In a window cleaning robot this part closes a fan's scroll from above and holds its motor, with the impeller hanging below; 100,000 are needed a year. Heights are from the glass and places from the fan's axis: the scroll's rim lies at Z 61.5, with 6.2 mm bosses for 2.9 mm screws at (47.5, 14), (3, 43.3) and their half turns, and its air arrives at X 33 to 42, Y -18.5 to -9 and opposite. The motor is 34 mm across, hangs from a face at Z 81 by four M3 screws on a 16 mm cross, or 19 mm from a second maker, needs cooling air, and turns a 36 g rotor at 25,000 rpm with up to 0.022 N m. Up to seven wires, at most 1.3 mm thick, must cross on each side at about Z 65.7.

The motor's face lies 19.5 mm above the scroll, so the cover rises into a tower round the motor. Glass-filled nylon keeps it stiff and bears the motor's warmth. Balanced to G6.3, the rotor still shakes it with 0.036 x 0.0063 x 2,618 = 0.6 N.

The tower's bore is 38 mm at the top, 2 mm clear of the turning bell. Four notches, 7 mm wide, cut its upper edge for cooling air and the motor's leads. The screw holes are short slots that take both crosses.

Two chimneys lead the air up to Z 68, out past the wires. Two combs on each side have seven notches, 1.4 mm wide and 2.4 mm apart, so that every wire has its own lane.

A round collar fits over one boss and a long one over the opposite boss. They centre the motor on the scroll without jamming.

The two lugs that carry these collars run into the plate at their full width of 9.2 mm, and their inside corners are rounded to 1 mm. Plain round lugs would barely touch it. Their centres lie 45.9 mm from that of the plate's round end, and the radii add up to 41.5 + 4.6 = 46.1 mm, so each would hang on a neck 2.3 mm wide and 2 mm thick, with a sharp notch on both sides, which could crack as the screw is tightened or in a fall.

CAD program (build123d, mm):

```python
"""Fan cover."""

import math
from functools import cache
from build123d import *

WALL = 2
DRAFT = 0.6  # ribs, bosses and bores
COVER_DRAFT = 1
RIB = 1.3
CORNER_R, ROOT_R = WALL / 2, WALL / 4  # inside corners between walls, and at the roots of ribs and bosses
BIG_SCREW = (2.9, 9.5)
FAN_SCREWS = [(47.5, 14), (3, 43.3), (-47.5, -14), (-3, -43.3)]
BOSS_D = 6.2
EAR_D = 9.2
IMPELLER_Z = 60.5
SCROLL_R = 40
SCROLL_OFF = 3.75
SCROLL_T = 1.5
OUTLET_Y, OUTLET_Z = (-20, -9), 68
LID_Z, LID_R, FAN_TOWER_R, FAN_VENT_W, FAN_VENT_Z = 61.5, 41.5, 19, 7, 76
FAN_H = 20.5
FAN_BASE_D = 29.2
FAN_SHAFT_D = 5
FAN_BOLT_R = 8
FAN_SLOT_R = 9.5
FAN_Z = IMPELLER_Z + FAN_H
LANES, LANE_Y, LANE_PITCH, LANE_W, LANE_Z, COMB_X = 7, 24, 2.4, 1.4, 65.7, 8  # wires cross the fan cover in combs
DOWN = (Align.CENTER, Align.CENTER, Align.MAX)
CUT = Mode.SUBTRACT


def tan(degrees):
    return math.tan(math.radians(degrees))


def both_ends(places):
    """The places of one half, and the same turned half round."""
    return [*places, *[(-x, -y, *rest) for x, y, *rest in places]]


def turned(*points):
    """A body of revolution about Z from (radius, height) points; a third size rounds that corner."""
    with BuildPart() as body:
        with BuildSketch(Plane.XZ) as profile:
            Polygon(*[point[:2] for point in points], align=None)
            for r, z, corner in (point for point in points if len(point) > 2):
                fillet(profile.vertices().sort_by_distance((r, z, 0))[0], corner)
        revolve(axis=Axis.Z)
    return body.part


def drafted(outline, z_root, z_tip, angle=DRAFT):
    """An outline raised or hung from z_root, and narrowing toward z_tip."""
    way = (0, 0, math.copysign(1, z_tip - z_root))
    with BuildPart() as body:
        extrude(Pos(0, 0, z_root) * outline, abs(z_tip - z_root), dir=way)
        draft([f for f in body.faces() if abs(f.normal_at().Z) < 0.5], Plane((0, 0, z_root), z_dir=way), angle)
    return body.part


def post(d_tip, z_root, z_tip, angle=DRAFT):
    """A boss, or the pin that cores a hole."""
    return turned((0, z_root), (d_tip / 2 + abs(z_tip - z_root) * tan(angle), z_root), (d_tip / 2, z_tip), (0, z_tip))


def block(x, y, z_root, z_tip, angle=DRAFT):
    """A drafted rib or pad over the spans x and y."""
    with BuildSketch() as plan:
        with Locations((sum(x) / 2, sum(y) / 2)):
            Rectangle(abs(x[1] - x[0]), abs(y[1] - y[0]))
    return drafted(plan.sketch, z_root, z_tip, angle)


def roots(part, z, way=1):
    """The edges along which walls, ribs and bosses rise from the floor at this height, or with way -1 hang from the ceiling."""
    floors = part.faces().filter_by(Plane.XY).filter_by(lambda f: abs(f.center().Z - z) < 0.01 and f.normal_at().Z * way > 0)
    rising = {edge for face in part.faces() if (face.center().Z - z) * way > 0.05 for edge in face.edges()}
    return [edge for edge in floors.edges() if edge in rising]


def outlet(grow):
    inside = lambda y: math.sqrt((SCROLL_R + SCROLL_T)**2 - y**2) - SCROLL_OFF
    x, (y0, y1) = SCROLL_OFF + SCROLL_R - SCROLL_T, (OUTLET_Y[0] + SCROLL_T, OUTLET_Y[1])
    with BuildSketch() as plan:
        Polygon((inside(y0), y0), (x, y0), (x, y1), (inside(y1), y1), align=None)
        fillet(plan.vertices(), 1.5)
        if grow:
            offset(amount=grow)
    return plan.sketch


def fan_outline():
    with BuildSketch() as plan:
        SlotCenterToCenter(2 * SCROLL_OFF, 2 * LID_R)
        with Locations(*both_ends([(LID_R / 2 + SCROLL_OFF / 2, OUTLET_Y[0] / 2 - 0.75)])):
            RectangleRounded(LID_R + SCROLL_OFF, 1.5 - OUTLET_Y[0], 1)
        with Locations(*FAN_SCREWS[1::2]):
            Circle(EAR_D / 2)
        # The other two lugs stand further out: a bar through the middle joins them to the plate at their full width
        SlotCenterToCenter(2 * math.hypot(*FAN_SCREWS[0]), EAR_D, rotation=math.degrees(math.atan2(*FAN_SCREWS[0][::-1])))
        fillet([v for v in plan.vertices() for x, y in FAN_SCREWS[::2] if EAR_D / 2 + 1 < math.hypot(v.X - x, v.Y - y) < EAR_D], CORNER_R)
    return plan.sketch


def lane(k):
    return LANE_Y + k * LANE_PITCH


def wire_comb():
    """A rib across the wires, with notches that are open at the top."""
    top = LANE_Z + LANE_W / 2
    with BuildPart() as comb:
        add(block((-RIB / 2, RIB / 2), (lane(-0.75), lane(LANES - 0.25)), LID_Z + WALL, top))
        with Locations(*[(0, lane(k), top) for k in range(LANES)]):
            Box(2 * RIB, LANE_W, LANE_W + 0.1, align=DOWN, mode=CUT)
    return comb.part


def fan_vents():
    """Notches in the motor's tower, for its cooling air and its leads."""
    with BuildPart() as vents:
        with PolarLocations(0, 4):
            add(block((FAN_BASE_D / 2 - 2, FAN_TOWER_R + 4), (-FAN_VENT_W / 2, FAN_VENT_W / 2), FAN_Z + WALL + 1, FAN_VENT_Z, 3))
    return vents.part


@cache
def make_fan_cover():
    with BuildPart() as lid:
        extrude(Pos(0, 0, LID_Z) * fan_outline(), WALL, dir=(0, 0, 1))
        with BuildSketch(Plane.XY.offset(LID_Z)):  # a round and a long collar locate it on their bosses
            with Locations(*FAN_SCREWS[::2]):
                Circle(EAR_D / 2 - 0.2)
            with Locations(FAN_SCREWS[0]):
                Circle(BOSS_D / 2 + 0.1, mode=CUT)
            with Locations(FAN_SCREWS[2]):
                SlotCenterToCenter(0.6, BOSS_D + 0.2, rotation=math.degrees(math.atan2(*FAN_SCREWS[0][::-1])), mode=CUT)
        extrude(amount=-1)
        add(post(2 * (FAN_TOWER_R + WALL), LID_Z + WALL, FAN_Z + WALL, COVER_DRAFT))
        fillet(lid.edges().group_by(Axis.Z)[-1], 1.5)
        fillet(roots(lid.part, LID_Z + WALL), CORNER_R)
        add(post(2 * FAN_TOWER_R, LID_Z, FAN_Z, COVER_DRAFT), mode=CUT)
        fillet(roots(lid.part, FAN_Z, -1), CORNER_R)
        add(fan_vents(), mode=CUT)
        with BuildSketch(Plane.XY.offset(FAN_Z)):
            Circle(FAN_SHAFT_D / 2 + 1)
            with PolarLocations((FAN_BOLT_R + FAN_SLOT_R) / 2, 4, 45):
                SlotCenterToCenter(FAN_SLOT_R - FAN_BOLT_R, 3.1)
        extrude(amount=WALL, mode=CUT)
        with PolarLocations(0, 2):  # chimneys that lead the air up past the wires, and the combs
            add(drafted(outlet(RIB), LID_Z + WALL, OUTLET_Z))
            add(drafted(outlet(0), LID_Z, OUTLET_Z), mode=CUT)
            add([Pos(x, 0) * wire_comb() for x in (COMB_X, -COMB_X)])
        fillet([edge for edge in roots(lid.part, LID_Z + WALL) if edge.length < 2 * math.pi * FAN_TOWER_R], ROOT_R)
        with Locations(*FAN_SCREWS):
            Cylinder(BIG_SCREW[0] / 2 + 0.15, 2 * FAN_Z, mode=CUT)
    return lid.part


result = make_fan_cover()
```
